- Covers the left half of a robot's round base, from dead front (0°) to dead rear (180°), against scale, oil mist and boots.
- Heights are from the foot plane, radii from the vertical axis.
- It lies on a cast rim of radius 411.9 mm. M6 threads point outward at 8° and 75°, height 78 mm, and at 141°, heights 120 and 400 mm.
- Below, a ledge at 60 mm.
- At the rear a cast block breaks through from 145° on, up to height 430 mm.
- Above, a turning flange passes at 514 mm, and a lug under it sweeps at radius 418 mm from height 484 mm up.
- It carries no load.
- 600 a year.

There are only 6 mm between rim and lug, so this has to be thin sheet. I take 2 mm DC01, which rolls easily to a 412 mm inside radius and leaves 4 mm to the lug.

It reaches from 64 to 505 mm: 4 mm above the ledge and 9 mm below the turning flange. The blank is laser-cut flat with its holes and rear notch, then rolled. The notch starts at 144° and ends at 433 mm, so the sheet clears the block's side and top, and a band above the block still closes the ring.

Four 7 mm holes give the M6 screws some play for the rolled shape. The half stops 0.2° short at each end, about 1.4 mm, so it can't jam against whatever closes the other side.

CAD program (CadQuery, mm):

```python
"""Left drum half."""

import math
import cadquery as cq


def polar(r, angle):
    return r * math.cos(math.radians(angle)), r * math.sin(math.radians(angle))


def sector(inner, outer, start, end, z0, z1):
    middle = (start + end) / 2
    return (
        cq.Workplane("XY", origin=(0, 0, z0))
        .moveTo(*polar(outer, start))
        .threePointArc(polar(outer, middle), polar(outer, end))
        .lineTo(*polar(inner, end))
        .threePointArc(polar(inner, middle), polar(inner, start))
        .close()
        .extrude(z1 - z0)
    )


DRUM_R, DRUM_THICK, DRUM_FROM, DRUM_TO = 412, 2, 64, 505
BLOCK_TOP = 430
DRUM_SCREW_AT = [(8, 78), (75, 78), (141, 120), (141, 400)]  # angle from the front, height
DRUM_NOTCH, DRUM_GAP = 144, 0.2  # degrees from the front to the block, and at each seam

drum = sector(DRUM_R, DRUM_R + DRUM_THICK, DRUM_GAP, 180 - DRUM_GAP, DRUM_FROM, DRUM_TO)
drum = drum.cut(sector(DRUM_R - 5, DRUM_R + 5, DRUM_NOTCH, 360 - DRUM_NOTCH, 0, BLOCK_TOP + 3))

for angle, z in DRUM_SCREW_AT:
    face = cq.Plane(origin=(*polar(DRUM_R + 3, angle), z), xDir=(0, 0, 1), normal=(*polar(1, angle), 0))
    drum = drum.cut(cq.Workplane(face).circle(7 / 2).extrude(-5))

result = drum
```
